Design a folding chair's left rear leg, hung from a pivot 389 mm above the floor and 25 mm below the seat, and standing at 54° when open. Along its centreline from that pivot, a fixed 10 mm rod lies at 159.7 mm when open, where it stops the leg, and at 320 mm when folded; a rear stretcher is centred at 398 mm on the inner face, with a 7 x 60 screw 16 mm below its middle and an 8 mm dowel, standing out 17 mm, 16 mm above it. The pivot screw, 7 x 45 with an 11 mm countersunk head, enters from inside and runs into a 22 mm rail 1.7 mm beyond the outer face. At the rod it bends by 83 Nm with 268 N of shear; folded, another board lies 516 mm from the pivot. The yearly need is 20,000, for indoor use.

The rod has to travel 160 mm along the leg, so a long slot decides the section. I make it 10.8 mm wide, 0.8 mm over the rod, with round ends that a router cutter leaves anyway. Its upper end touches the rod at 159.7 mm, and its lower end clears it by 0.8 mm when folded.

In a 45 x 22 mm pine bar, 17.1 mm of wood stays on each side. The whole section sees 83,000/7,320 = 11 MPa. The two strips, bending across the slot, add 134 × 80/1,070 = 10 MPa. Together that is 21, against 24 for structural pine.

The top is a half round of 22.5 mm radius, so it turns under the seat with 2.5 mm to spare. The toe ends 489 mm from the pivot, 27 mm short of the board, and the foot is cut to the floor line.

The 22 mm thickness lets the pivot screw reach 21.3 mm into the rail without coming through. The dowel hole is blind, 18 mm deep.

CAD program (CadQuery, mm):

```python
"""Left inner leg."""

from math import atan2, cos, degrees, hypot, radians, sin, tan
import cadquery as cq

LEFT = 1
BAR_W, BAR_T, EASE = 45, 22, 2  # uprights, inner legs and seat rails; radius of their edges
SEAT_H = 430
SEAT_T = 16
PIVOT_SPAN = 170  # front to rear pivot, centred on the rail
PIVOT_DROP = 25  # below the seat's underside
LEAN = 59.5  # the uprights' angle to the floor; the leg's own is LEG_LEAN
ROD_AT = -150  # the rod's place along the uprights, from the rear pivot
LEG_TOE, REAR_AT = 489, 398
ROD_D = 10
SLOT_W = ROD_D + 0.8
SCREW_HEAD = 11
DOWEL_D = 8
SCREW_HOLE = 7.2  # close on the shank, so that both bars hold a pivot screw square
FIX = 16  # screw and dowel lie this far each side of a board's middle
REAR_SCREW = REAR_AT + FIX
REAR_DOWEL = REAR_AT - FIX
BLIND_DEPTH = 18
PIVOT_Z = SEAT_H - SEAT_T - PIVOT_DROP
ROD_X, ROD_Z = ROD_AT * cos(radians(LEAN)), PIVOT_Z + ROD_AT * sin(radians(LEAN))
LEG_LEAN = degrees(atan2(ROD_Z - PIVOT_Z, ROD_X + PIVOT_SPAN))
SLOT_FROM = hypot(ROD_Z - PIVOT_Z, ROD_X + PIVOT_SPAN) + (SLOT_W - ROD_D) / 2  # this end bears on the rod
SLOT_TO = PIVOT_SPAN - ROD_AT + (SLOT_W - ROD_D) / 2


def foot(lean, toe):
    """Heel, toe and tip of a bar that leans from a pivot: a floor cut, and what is left of its square end."""
    floor, slope = -PIVOT_Z / sin(radians(lean)), tan(radians(lean))
    return [(floor + BAR_W / 2 / slope, -BAR_W / 2), (toe, (floor - toe) * slope), (toe, BAR_W / 2)]


LEG_FOOT = foot(LEG_LEAN, LEG_TOE)


def on_face(side):
    """Workplane on a bar's face toward that sign of z, with x along its line of holes."""
    return cq.Workplane(cq.Plane(origin=(0, 0, side * BAR_T / 2), xDir=(1, 0, 0), normal=(0, 0, side)))


side = LEFT

leg = (
    cq.Workplane("XY")
    .moveTo(0, BAR_W / 2)
    .threePointArc((-BAR_W / 2, 0), (0, -BAR_W / 2))  # the round top turns under the seat
    .polyline(LEG_FOOT, includeCurrent=True)
    .close()
    .extrude(BAR_T / 2, both=True)
    .faces("|Z")
    .edges()
    .fillet(EASE)
)

slot = (
    cq.Workplane("XY")
    .center((SLOT_FROM + SLOT_TO) / 2, 0)
    .slot2D(SLOT_TO - SLOT_FROM + SLOT_W, SLOT_W)
    .extrude(BAR_T / 2, both=True)
)

leg = (
    leg.cut(slot)
    .copyWorkplane(on_face(side))
    .pushPoints([(REAR_SCREW, 0)])
    .cskHole(SCREW_HOLE, SCREW_HEAD, 90)
    .copyWorkplane(on_face(-side))
    .pushPoints([(0, 0)])
    .cskHole(SCREW_HOLE, SCREW_HEAD, 90)
    .copyWorkplane(on_face(-side))
    .pushPoints([(REAR_DOWEL, 0)])
    .hole(DOWEL_D, BLIND_DEPTH)
)

result = leg
```
